- The fixed half of the hinge on which a drone's rotor arm folds 90 degrees upward.
- Datum: the hinge's middle, on the axis of beam and arm.
- Beam: 40 mm tube that ends 20 mm inboard. It is bonded in, with M6 cross bolts at 45 and 73 mm and a 6 mm spring pin at 59 mm.
- Moving half: lugs 26 mm wide and 11 mm in radius. The upper one has a 1 mm bush flange on either side. Between the lugs its end face stands at the datum in flight, and meets the fixed half there.
- Hinge pin: shoulder screw 10 x 50 mm, 36 mm above the datum. Its nut must nip the fixed half, so this is a little wider than 50 mm. Lock pin: 10 mm, 36 mm below the datum in flight, and 20 mm above the hinge pin when folded.
- Folded, the moving half's flat top lies 12 mm inboard of the hinge pin and must rest on something.
- A 12 x 7 mm urethane bumper must press on the lower lug by 1 mm, so that the arm can't rattle.
- Lift puts 206 N m on the hinge. Outdoors.
- Eight a year.

The pins are 72 mm apart, so 206 N m loads each with 2.9 kN. I carry it in double shear between two cheeks. The slot is 28.2 mm wide, for lug and flanges with 0.2 mm to spare. In a body 50.4 mm wide that leaves 11.1 mm cheeks, and the pin bears on them with only 13 MPa. Stiffness and little play matter more here than strength.

For eight a year I mill it from a 6061-T6 block and anodise it. The inner corners and the reliefs beside the lugs are round, so that an end mill can follow them.

The slots' back wall stands 12 mm inboard, exactly where the folded arm's flat top comes to rest. The cheeks rise to hold the parking hole above the hinge pin. In the lower slot's back wall a 5 mm deep pocket takes the bumper. It stands 2 mm proud across a 1 mm gap, and so is squeezed by 1 mm.

The beam's socket is 70 mm deep and 40.2 mm in bore, which leaves room for glue. Its cross holes match the beam's.

The model, in CadQuery:

```python
"""Hinge fork."""

import math
import cadquery as cq

PARK = 20
HINGE_L, HINGE_W, HEAD_L, SLEEVE_D = 90, 50.4, 30, 52
SOCKET_D, SOCKET_FLOOR, HINGE_BORE = 40.2, 20, 25
PIN_Z = 36
LUG_R = 11
LUG_HEEL = 16
RELIEF_R = 6.5
SLOT_W = 28.2
SLOT_Z = 20
SLOT_R = 4.5
SLOT_BACK = LUG_R + 1  # the folded tongue lies flat on this wall
SOCKET_BOLTS, SOCKET_PIN, SOCKET_PIN_X = (45, 73), (6, 50), 59  # a spring pin ISO 8752 6 x 50 clocks each tube without play
BUMPER, BUMPER_SEAT = (12, 7), 5  # squeezed by 1 under the tongue, it holds the arm up against the lock pin, so that it can't knock
PIN_HOLE = 10.1
CLEARANCE = {3: 3.4, 4: 4.5, 5: 5.5, 6: 6.6, 8: 9}
LEAD_IN = 0.5
SIGNS = (1, -1)


def sin(angle):
    return math.sin(math.radians(angle))


def cos(angle):
    return math.cos(math.radians(angle))


SOCKET_HOLES = [*[(x, CLEARANCE[6]) for x in SOCKET_BOLTS], (SOCKET_PIN_X, SOCKET_PIN[0])]
HEAD_Z = SLEEVE_D / 2 + 2
LUG_TOP = PIN_Z + LUG_R
FORK_TOP = PIN_Z + PARK + LUG_R
FORK_PARK = (0, PIN_Z + PARK)
EAR_ANGLE = math.degrees(math.atan2(HEAD_Z - FORK_PARK[1], HEAD_L) + math.acos(LUG_R / math.dist(FORK_PARK, (HEAD_L, HEAD_Z))))
FORK_CROWN = [(LUG_R * cos(EAR_ANGLE), FORK_PARK[1] + LUG_R * sin(EAR_ANGLE)), (-LUG_R, FORK_PARK[1], LUG_R), (-LUG_R, PIN_Z)]


def hinge_profile(crown):
    """The reliefs let the cutter run round the lugs."""
    low, middle, stop = (PIN_Z - LUG_R - k * RELIEF_R for k in range(3))
    return [(HEAD_L, HEAD_Z), *crown, (0, low, LUG_R), (RELIEF_R, middle, -RELIEF_R), (0, stop, -RELIEF_R), (0, -stop), (RELIEF_R, -middle, -RELIEF_R), (0, -low, -RELIEF_R),
            (-LUG_R, -PIN_Z, LUG_R), (0, -LUG_TOP, LUG_R), (LUG_HEEL, -LUG_TOP), (HEAD_L, -HEAD_Z)]


def cross_holes(points, d):
    return cq.Workplane("XZ").pushPoints(points).circle(d / 2).extrude(HINGE_W, both=True)


def hinge_half(crown, park):
    start, *profile = hinge_profile(crown)
    head = cq.Workplane("XZ").moveTo(*start)
    for x, z, *r in profile:
        head = head.radiusArc((x, z), -r[0]) if r else head.lineTo(x, z)
    head = head.close().extrude(HINGE_W / 2, both=True)

    sleeve_plane = cq.Workplane("YZ", origin=(HEAD_L, 0, 0))
    sleeve = (
        sleeve_plane.circle(SLEEVE_D / 2).extrude(HINGE_L - HEAD_L)
        .intersect(cq.Workplane("YZ", origin=(HEAD_L, 0, 0)).rect(HINGE_W, SLEEVE_D + 2).extrude(HINGE_L - HEAD_L))
    )
    half = (
        head.union(sleeve)
        .faces(">X").workplane(origin=(0, 0, 0))
        .cboreHole(HINGE_BORE, SOCKET_D, HINGE_L - SOCKET_FLOOR)
        .faces(">X").edges(cq.selectors.RadiusNthSelector(0)).chamfer(LEAD_IN)
    )
    for x, d in SOCKET_HOLES:
        half = half.cut(cross_holes([(x, 0)], d))
    return half.cut(cross_holes([(0, -PIN_Z), park], PIN_HOLE))  # the lock pin's two places


slots = (
    cq.Workplane("YZ", origin=(SLOT_BACK, 0, 0))
    .pushPoints([(0, way * (SLOT_Z + FORK_TOP / 2)) for way in SIGNS])
    .rect(SLOT_W, FORK_TOP)
    .extrude(-SLOT_BACK - LUG_R)
    .edges("|X").fillet(SLOT_R)
)
bumper_seat = cq.Workplane("YZ", origin=(SLOT_BACK, 0, -PIN_Z)).circle(BUMPER[0] / 2).extrude(BUMPER_SEAT)

result = (
    hinge_half(FORK_CROWN, FORK_PARK)
    .cut(slots)
    .cut(cross_holes([(0, PIN_Z)], PIN_HOLE))
    .cut(bumper_seat)
)
```
